- Joins a mower's blade bar to the engine's crankshaft. One per machine, 500 a year.
- Datum: the bar's upper face, z up.
- Crankshaft: 25 mm, passing 4.5 mm below the datum; 8 mm key from z 2.5 upward.
- Above it, a pulley hub 42 mm across has its end face at z 22.5. A centre bolt in the crankshaft clamps bar, adapter and pulley together.
- A fixed guard plate with a 46 mm hole lies from z 21.5 to 23.5.
- Bar: 6 mm thick, 76 mm wide, with two 9 mm holes 64 mm apart.
- 3,200 rpm, 12 N·m peak from the engine, blade tips at 274 mm radius.
- Wet clippings, stones.

What matters most here is that the bar runs flat. An error of 0.05 mm across the seat grows to 0.16 mm at the blade tips, so the seat is wide, 88 mm, and is turned in the same chucking as the bore.

The flange is 10 mm thick and carries two M8 threads right through it, 64 mm apart, which drive the bar. Above it a 42 mm hub rises to the pulley, 22.5 mm from the bar, and passes the guard's hole with 2 mm all round.

The 25 mm bore has a broached 8 mm keyway, which leaves 4.7 mm of hub wall at its corners. The engine's peak torque puts 12 / 0.0125 = 960 N on the key, or 20 MPa over 16 × 3 mm of flank. That leaves a wide margin for blows from stones, so I leave the C45 unhardened. The part is zinc-plated with the bore and threads masked to keep their fits.

The part in CadQuery (millimetres):

```python
"""Blade adapter."""

import cadquery as cq

CUT_HEIGHT = 80
KEY_DEPTHS = {3: (1.8, 1.4), 5: (3, 2.3), 8: (4, 3.3)}  # DIN 6885: in the shaft, in the hub
KNIFE_T = 4
KNIFE_DROP = 7
BAR_T = 6
BAR_BOLT_SPAN = 64
ADAPTER_D, ADAPTER_T, ADAPTER_HUB_D = 88, 10, 42
CRANK_D = 25
CRANK_KEY = (8, 7, 40)
BELT_Z = 134.5
ENGINE_HUB_DROP = 7
PULLEY_W = 15
BAR_Z = CUT_HEIGHT + KNIFE_DROP + KNIFE_T + 0.5
ADAPTER_Z = BAR_Z + BAR_T
RIM_Z = BELT_Z - PULLEY_W / 2


def keyway_reach(key, shaft_d):
    return shaft_d / 2 + KEY_DEPTHS[key[0]][1]


def plain_bore(d, z0, z1, lead=0.5):
    """The inside of a hub's half section, from its top to its bottom, with a lead-in at both mouths."""
    return [(d / 2 + lead, z1), (d / 2, z1 - lead), (d / 2, z0 + lead), (d / 2 + lead, z0)]


def adapter_profile():
    """From the face that carries the bar, where the origin is, up to the pulley."""
    flange, hub, top = ADAPTER_D / 2, ADAPTER_HUB_D / 2, RIM_Z - ENGINE_HUB_DROP - ADAPTER_Z
    return [
        (flange - 0.5, 0),
        (flange, 0.5),
        (flange, ADAPTER_T - 0.5),
        (flange - 0.5, ADAPTER_T),
        (hub + 2, ADAPTER_T),
        (hub, ADAPTER_T + 2),
        (hub, top - 0.5),
        (hub - 0.5, top),
    ]


ends = 0, adapter_profile()[-1][1]

keyway = cq.Workplane("XY").box(
    keyway_reach(CRANK_KEY, CRANK_D), CRANK_KEY[0], ends[1], centered=(False, True, False)
)
bar_bolts = (
    cq.Workplane("XY")
    .rarray(BAR_BOLT_SPAN, 1, 2, 1)
    .circle(8 / 2)  # tapped M8
    .extrude(ADAPTER_T)
)

adapter = (
    cq.Workplane("XZ")
    .polyline(adapter_profile() + plain_bore(CRANK_D, *ends))
    .close()
    .revolve(360, (0, 0), (0, 1))
    .cut(keyway)
    .cut(bar_bolts)
)

result = adapter
```
